- Encloses the front and both sides of a machine's lifting column, and keeps hands and dust out.
- Datum: the centre of its front face; heights are from the floor.
- Below: a welded plinth, top at 156 mm. Above: a lid, underside at 1,164 mm.
- In front: a cabinet 360 mm wide, whose sides it continues. Two 56 mm cable holes in the cabinet's back, at height 260, lie 140 mm left and 120 mm right of centre. Rubber grommets in them, of 48 mm bore, hold the cables 4 mm off the edges of this part's holes.
- Behind: a removable cover that starts 234 mm back.
- Inside, column and cables reach 171 mm from the centreline.
- Fitters reach cable clamps and plugs from the right, 76 to 160 mm back, at heights 270 to 780. A flat cover closes that access, with M4 screws 30 and 205 mm back at heights 250, 545 and 840. They go into weld nuts, 6 mm high, on this part's inner face.
- One per machine, 150 a year.

Three sides of a box in one piece need only two bends and no corner welds. The part is a U of 2 mm DC01, laser-cut and bent, then welded to plinth and lid and powder coated.

It is 360 mm wide outside, flush with the cabinet, which leaves 7 mm between the cables and the inner wall, and 1 mm at the weld nuts. It stands 1,008 mm high, from plinth to lid. The legs are 232 mm deep and stop 2 mm short of the rear cover, so that the cover comes off without scraping.

The service opening in the right leg runs from 40 to 195 mm back and from 250 to 840 mm high. That takes in all the clamps and plugs, with room for a hand. Its corners are rounded to 10 mm, and six 4.5 mm holes beside it let the cover's screws through to the weld nuts behind. Two 56 mm holes in the front match the cabinet's.

The part in CadQuery (millimetres):

```python
"""Hood front."""

import cadquery as cq

CLEAR = {3: 3.4, 4: 4.5, 5: 5.5, 6: 6.6, 8: 9, 10: 11, 12: 13.5}
EDGE_BREAK = 0.3  # on cut edges that a hand meets; plates and panels too big to tumble are brushed at the bench
DECK_Z = 150
SHEET = 2
CAB_W = 360
CAB_TOP = 1166
PLINTH_T = 6
CAB_Z = DECK_Z + PLINTH_T
WINDOW_X, WINDOW_Z, WINDOW_D = (-140, 120), 260, 56  # cable ways into the column
HOOD_Y0 = 750
HOOD_SEAM = 983
HATCH_Y, HATCH_Z, HATCH_LAP = (790, 945), (250, 840), 20  # in the right flank, over the cable clamps and plugs; y, like HOOD_Y0, counts from the front of the machine's base
HATCH_SCREWS = [(y, z) for y in (HATCH_Y[0] - HATCH_LAP / 2, HATCH_Y[1] + HATCH_LAP / 2) for z in (HATCH_Z[0], sum(HATCH_Z) / 2, HATCH_Z[1])]

HOOD_TOP = CAB_TOP - SHEET


def channel(wide, z0, z1, deep):
    """A U of sheet: x across, y up, its legs along +z."""
    outer = (
        cq.Workplane("XY", origin=(0, z0, 0))
        .box(wide, z1 - z0, deep, centered=(True, False, False))
        .edges("|Y and <Z")
        .fillet(2 * SHEET)
    )
    inner = (
        cq.Workplane("XY", origin=(0, z0, SHEET))
        .box(wide - 2 * SHEET, z1 - z0, deep - SHEET, centered=(True, False, False))
        .edges("|Y and <Z")
        .fillet(SHEET)
    )
    return outer.cut(inner)


def is_cut_edge(edge):
    """Outline and cut-outs, without the edges across the sheet and the lines where the bends begin."""
    center = edge.Center()
    bend_line = center.z < 2 * SHEET + 1 and CAB_Z + 1 < center.y < HOOD_TOP - 1
    return edge.Length() > 2 * SHEET and not bend_line


flank = cq.Plane(origin=(SHEET - CAB_W / 2, 0, -HOOD_Y0), xDir=(0, 0, 1), normal=(-1, 0, 0))

hatch = (
    cq.Workplane(flank)
    .center(sum(HATCH_Y) / 2, sum(HATCH_Z) / 2)
    .rect(HATCH_Y[1] - HATCH_Y[0], HATCH_Z[1] - HATCH_Z[0])
    .extrude(SHEET)
    .edges("|X")
    .fillet(10)
)
windows = (
    cq.Workplane("XY")
    .pushPoints([(-x, WINDOW_Z) for x in WINDOW_X])
    .circle(WINDOW_D / 2)
    .extrude(SHEET)
)
screws = cq.Workplane(flank).pushPoints(HATCH_SCREWS).circle(CLEAR[4] / 2).extrude(SHEET)

# the round holes come after the edge break and stay sharp
half = (
    channel(CAB_W, CAB_Z, HOOD_TOP, HOOD_SEAM - HOOD_Y0 - 1)
    .cut(hatch)
    .edges()
    .filter(is_cut_edge)
    .chamfer(EDGE_BREAK)
    .cut(windows)
    .cut(screws)
)

result = half
```
